- Keeps grease round a small worm in a robot's wrist, and off the motor and cables.
- Datum: the worm's middle. z runs to the motor, x to the worm wheel.
- Worm: 22.5 mm across, 16 long, with an 8.2 mm shank on both sides.
- Wheel: axis at x = 37.5, 58 mm across, 8 wide. A fixed cover roofs it and ends at x = 9.
- The flat back of a reducer, 60 mm across and in line with the wheel, lies at y = -9.5.
- The motor's plate begins at z = 33, with a 13 mm recess, 1.5 deep, in front of a ball bearing.
- Room: a 33 mm channel centred at x = -4.5. From z = -13 it narrows to 19 mm at z = -20, where it ends at the worm's second ball bearing.
- It is glued to the motor's plate, and goes in endwise together with the motor, over the worm.
- Oil-resistant, no load. 100 a year.

The shape is a trough, a tube and several odd trims in one thin piece, with no load on it. Printed PA12 suits that, resists grease and needs no tool.

The trough has a 23.5 mm bore, 0.5 mm clear of the worm all round, and a 1.4 mm wall. It is open toward the wheel, where it ends at x = 8.8, so 0.2 mm remains to the fixed cover and the two close one grease room. Its far end is open too, to pass over the worm, and the channel's end closes it.

Toward the motor it shrinks to a 12.7 mm tube round the shank. The tube stands in the plate's recess against the bearing, which sets the guard's depth and closes that end. Glue between tube and plate holds it, with the opening turned to the wheel: the recess is only 1.5 mm deep and leaves 0.3 mm of play, so a loose guard would tilt onto the worm.

On the reducer's side the wall is cut away beyond x = 7.1, since the reducer's back serves as floor there. A thin lip reaches on under the wheel, but only from z = 5 to the trough's end wall, which carries it. Below z = 4.5 the cut for the reducer parts lip and wall, so a lip of full length would be a free finger about 18 mm long and 1.1 mm thick: 0.05 N at its tip would bend it by 0.5 mm, onto the turning worm. Below z = 5 all that stands beyond x = 7.2 on this side is therefore cut off. Shortening the lip alone would leave a strip of the trough's wall hanging free there. This leaves a slit along the reducer's rim, 0.4 mm wide at the worm's middle and 1.9 mm at most past its end, where some grease can creep into the channel, on the side away from the cables. The far end follows the narrowing channel with 0.4 mm of air, so the guard slides in with the motor.

The part in CadQuery (millimetres):

```python
"""Wrist worm guard."""

import cadquery as cq


class Wrist:
    """The same sizes for the wrist."""
    drop, z = 42, 37.5
    unit_d, unit_l = 60, 28  # the strain-wave reducer
    module, worm_d, worm_half, worm_tip, bearing, room = 1.25, 20, 8, -20, "686", 33  # the worm
    plate_x = 33


COVER_EDGE, GUARD_PLAY, GUARD_WALL = 9, 0.5, 1.4  # cover and guard meet so far from the worm's axis, and close a room that holds 8 g of polyglycol EP grease, NLGI 1
WORM_WHEEL = 44
GUARD_SEAT = 1.5
BEARINGS = {"686": (6, 13, 5)}


def rod(d, z0, z1):
    return cq.Workplane("XY", origin=(0, 0, z0)).circle(d / 2).extrude(z1 - z0)


def slab(xs, ys, zs):
    size = [b - a for a, b in (xs, ys, zs)]
    return cq.Workplane("XY", origin=(xs[0], ys[0], zs[0])).box(*size, centered=False)


def worm_drop(size):
    return (size.worm_d + size.module * WORM_WHEEL) / 2


def worm_room(size, play=0):
    """The cored room of a worm, from the motor plate to its far bearing."""
    r, end = size.room / 2 - play, size.worm_tip + play
    return (
        cq.Workplane("XZ")
        .polyline([(0, size.plate_x + 3), (r, size.plate_x + 3), (r, end + 7), (r - 7, end), (0, end)])
        .close()
        .revolve(360, (0, 0, 0), (0, 1, 0))
    )


def trough_d(size):
    return size.worm_d + 2 * (size.module + GUARD_PLAY)


size = Wrist

d, bore, wall, end = BEARINGS[size.bearing][1], trough_d(size), GUARD_WALL, size.worm_half + 0.8

floor = cq.Plane(
    origin=(worm_drop(size), size.unit_l + 0.4 - size.z, -size.unit_d / 2),
    xDir=(0, 0, 1),
    normal=(0, -1, 0),
)
reducer = cq.Workplane(floor).slot2D(2 * size.unit_d + 0.8, size.unit_d + 0.8).extrude(bore)

guard = (
    rod(bore + 2 * wall, size.worm_tip, end + wall)
    .faces(">Z").edges().chamfer(0.8)
    .cut(slab((COVER_EDGE - 0.2, bore), (-bore, bore), (size.worm_tip, end + wall)))
    .union(slab((0, bore), (-10, -8), (size.worm_tip, end + wall)))  # a lip that reaches the drum's wall under the wheel
    .union(rod(d - 0.3, end, size.plate_x + GUARD_SEAT))
    .cut(rod(bore, size.worm_tip, end))
    .cut(rod(d - 3, end, size.plate_x + GUARD_SEAT))
    .cut(reducer)  # it slides in over the reducer's back, which is the trough's floor there
    .cut(slab((7.2, bore), (-bore, 0), (size.worm_tip, 5)))  # ends the lip where that floor parts it from the wall
    .intersect(worm_room(size, 0.4).translate((worm_drop(size) - size.drop, 0, 0)))
)

result = guard
```
